People steady and drag a load carrier by rails on its rear fenders. The last leg of each rail has to come down onto the fender where it already curves away.

- Upper end: a level bar of 15 mm square steel tube. The leg's centreline meets the bar's at the datum point.
- Lower end: 41.7 mm behind and 114.6 mm below that point, on a 2 mm steel fender rolled to a 320 mm outside radius. The surface there falls to the rear at 38.5 degrees. The fender is 220 mm wide and welded to the hull along its inner edge; the leg's centreline is 9 mm in from the free outer edge.
- Load: 800 N sideways on the rail, half of it on this leg.
- No sharp edges or open ends for gloves and straps.
- Outdoors, painted; 40 a year.

Sideways pull decides the section: 400 N at the end of a 122 mm leg is 48.8 N m. A 15 x 15 x 1.5 mm tube has a section modulus of about 310 mm³, which gives 157 MPa. Mild steel takes that with some reserve, and the leg matches the bar.

The two end points make it lean 70 degrees from level and 122 mm long on its centreline. At the bar I halve the angle, so both tubes are cut at 35 degrees and close each other's ends.

The foot is cut 58.5 degrees off square to lie on the falling fender. That long cut spreads the weld over nearly 29 mm, which helps the thin sheet but isn't enough. The surface's curve over such a length is slight, and the weld fills it. A saw with a jig for the steep cut does the whole job.

The bare fender doesn't hold this foot. Measured square to the sheet, the bar stands 64 mm off, so the pull tips the foot with 25.5 N m; even a strip of 2 mm sheet 100 mm wide yields at about 16 N m. So I'm asking the fender's designer for a 15 x 15 x 1.5 mm tube welded across its underside, right beneath the foot, from the hull to the outer edge, with its outer end closed. That tube takes the 25.5 N m at 82 MPa. The leg keeps its shape, but mustn't be welded to a fender that lacks the tube.

The part in CadQuery (millimetres):

```python
"""Tail leg, laid along x: the datum point is the origin, the foot lies toward +x, and +y is the leg's rear side."""

import math
import cadquery as cq

w, h, wall, r = 15, 15, 1.5, 2
GRAB_RISE = 45
REAR_FENDER_TOP = 688
REAR_FENDER_KNEES = (1060, 2037)
REAR_FENDER_SLOPE = 49.5
REAR_FENDER_R = 320
REAR_GRAB_FEET, LAST_GRAB_LEAN = (-25, 38.5), 70


def polar(radius, angle, about=(0, 0)):
    return about[0] + radius * math.cos(math.radians(angle)), about[1] + radius * math.sin(math.radians(angle))


def on_curve(knee, slope, radius, angle):
    """A point on a fender's curve, angle degrees down from its flat top; negative angles lie at the front."""
    centre = knee[0] - math.copysign(radius * math.tan(math.radians(slope / 2)), angle), knee[1] - radius
    return polar(radius, 90 - angle, centre)


def sloping(point, z, angle):
    """Where a line through the point, at that angle, reaches the height z."""
    return point[0] + (z - point[1]) / math.tan(math.radians(angle)), z


REAR_GRAB_Z = REAR_FENDER_TOP + GRAB_RISE
LAST_FOOT = on_curve((REAR_FENDER_KNEES[1], REAR_FENDER_TOP), REAR_FENDER_SLOPE, REAR_FENDER_R, REAR_GRAB_FEET[1])

length = math.dist(sloping(LAST_FOOT, REAR_GRAB_Z, -LAST_GRAB_LEAN), LAST_FOOT)
start = h * math.tan(math.radians(-LAST_GRAB_LEAN / 2))  # the mitres' run along x over the height h
end = h * math.tan(math.radians(90 + REAR_GRAB_FEET[1] - LAST_GRAB_LEAN))

bore = (
    cq.Workplane("YZ", origin=(-w, 0, 0))
    .rect(w - 2 * wall, h - 2 * wall)
    .extrude(length + 2 * w)
    .edges("|X")
    .fillet(r - wall)
)
mitred = (
    cq.Workplane("XY")
    .polyline([(-start, -h), (length - end, -h), (length + end, h), (start, h)])
    .close()
    .extrude(w, both=True)
)
result = (
    cq.Workplane("YZ", origin=(-w, 0, 0))
    .rect(w, h)
    .extrude(length + 2 * w)
    .edges("|X")
    .fillet(r)
    .cut(bore)
    .intersect(mitred)
)
```
